Hold-down for the battery box of a small robot car, one on each side.

Datum: the axis and top face of a post with a tapped M3 hole, screw head 5.5 mm across.

- The box's side wall is 8 mm from the axis.
- The box's top lies about 10.8 mm above the post. It leans by 3.3° across the clip's width, so one edge of the clip touches first.
- Each clip presses the box down with about 15 N, so that it stays put when the car hits a wall.
- A pupil frees the box from above with a screwdriver, and does so many times.
- Dry indoor use; the surface gets handled and scratched.
- Quantity: 2,000 a year.

The post is lower than the box, so the clip is a Z: a foot on the post, a web up beside the box and a leg over its top. The web's face is 7.5 mm from the axis, 0.5 mm short of the box. The leg's underside is 10.8 mm up and reaches to 17.5 mm, so it covers 9.5 mm of the box.

The shape is the fitted one, and as drawn it misses the steady 15 N. As a steel strip 10 mm wide and 1 mm thick, held at the screw head, the Z gives only about 0.055 mm under 15 N, which is about 0.6° of bend in the leg. A leg bent 3.5° further would need about 90 N to reach its place, and would take a set. The box and the bends vary by more than 0.055 mm, and so does the box's seat each time a pupil puts it back. A change of 0.1 mm shifts the force by about 27 N, so no bend made beforehand keeps it near 15 N.

What must change: a pad of soft rubber, 40 Shore A, 6 mm square and 3 mm thick, is glued under the leg, 12.5 mm from the axis, and the leg's hole is left out to back it. Under 15 N the pad sees 0.42 MPa and gives about 0.5 mm, so a change of 0.1 mm shifts the force by only about 3 N. In the middle of the clip's width the box's top is 0.3 mm lower than at the edge that touches first, so the leg's underside must rise to 10.8 - 0.3 + 2.5 = 13 mm above the post. The leg then needs no further bend.

The load acts about 9.75 mm from the edge of the screw head: 146 N mm. Taken on the 6 mm of width beside the hole, 1 mm sheet sees about 146 MPa. DC01 yields at about 230, so hardened spring steel is not needed, but a clip that is forced further will take a set.

The strip is 10 mm wide with 4 mm holes in foot, web and leg, and inner bend radii of 1 mm. It is stamped, bent and tumbled. Zinc suits a part that is handled and scratched.

CAD program (CadQuery, mm):

```python
"""Battery clip. A Z: the foot's hole is the origin, and the top leg reaches along +x over the battery box."""

from math import sqrt
import cadquery as cq

pitch = 10
sheet = 1
hole_d = 4
strip_w = 10
bend_r = 1
kit_d = 3.5
kit_head_d, kit_head_h, kit_head_r = 6, 2.4, 1.2
kit_long = 12
tip_chamfer = 0.35
deck_gap = 30
carrier_gap, board_gap = 6, 3
ground_clearance = 18.5
lower_top = ground_clearance + sheet
upper_z = lower_top + deck_gap
upper_top = upper_z + sheet
long_holes = 15
cross_x = -60
carrier_x = (long_holes - 1) * pitch / 2
carrier_z = upper_top + carrier_gap
carrier_top = carrier_z + sheet
cross_top = carrier_top + sheet
box_h = 19
front_rest = cq.Vector(-carrier_x + kit_d / 2 - tip_chamfer, 0, upper_z + kit_long)
rear_rest = cq.Vector(cross_x + kit_head_d / 2 - kit_head_r, 0, cross_top + kit_head_h)
box_slope = (front_rest.z - rear_rest.z) / (rear_rest.x - front_rest.x)
clip_t, clip_web, clip_reach = sheet, 7.5, 12.5
clip_post_h = 8
clip_z = cross_top + board_gap + clip_post_h
clip_rise = rear_rest.z + (rear_rest.x - cross_x + strip_w / 2) * box_slope + box_h * sqrt(1 + box_slope**2) - clip_z

web = clip_web - clip_t
near = cq.selectors.NearestToPointSelector
section = [
    (-strip_w / 2, 0), (clip_web, 0), (clip_web, clip_rise), (clip_reach + strip_w / 2, clip_rise),
    (clip_reach + strip_w / 2, clip_rise + clip_t), (web, clip_rise + clip_t), (web, clip_t), (-strip_w / 2, clip_t),
]
outline = (
    cq.Workplane("XY")
    .center(clip_reach / 2, 0)
    .slot2D(clip_reach + strip_w - 0.02, strip_w - 0.02)
    .pushPoints([(-clip_reach / 2, 0), (clip_reach / 2, 0)])
    .circle(hole_d / 2)
    .extrude(2 * clip_rise, both=True)
)
web_hole = (
    cq.Workplane("YZ", origin=(clip_web, 0, (clip_rise + clip_t) / 2))
    .circle(hole_d / 2)
    .extrude(1.5 * clip_t, both=True)
)
clip = (
    cq.Workplane("XZ")
    .polyline(section)
    .close()
    .extrude(strip_w, both=True)
    .edges(near((web, 0, clip_t)) + near((clip_web, 0, clip_rise)))
    .fillet(bend_r)
    .edges(near((clip_web, 0, 0)) + near((web, 0, clip_rise + clip_t)))
    .fillet(bend_r + clip_t)
    .intersect(outline)
    .cut(web_hole)
)

result = clip
```
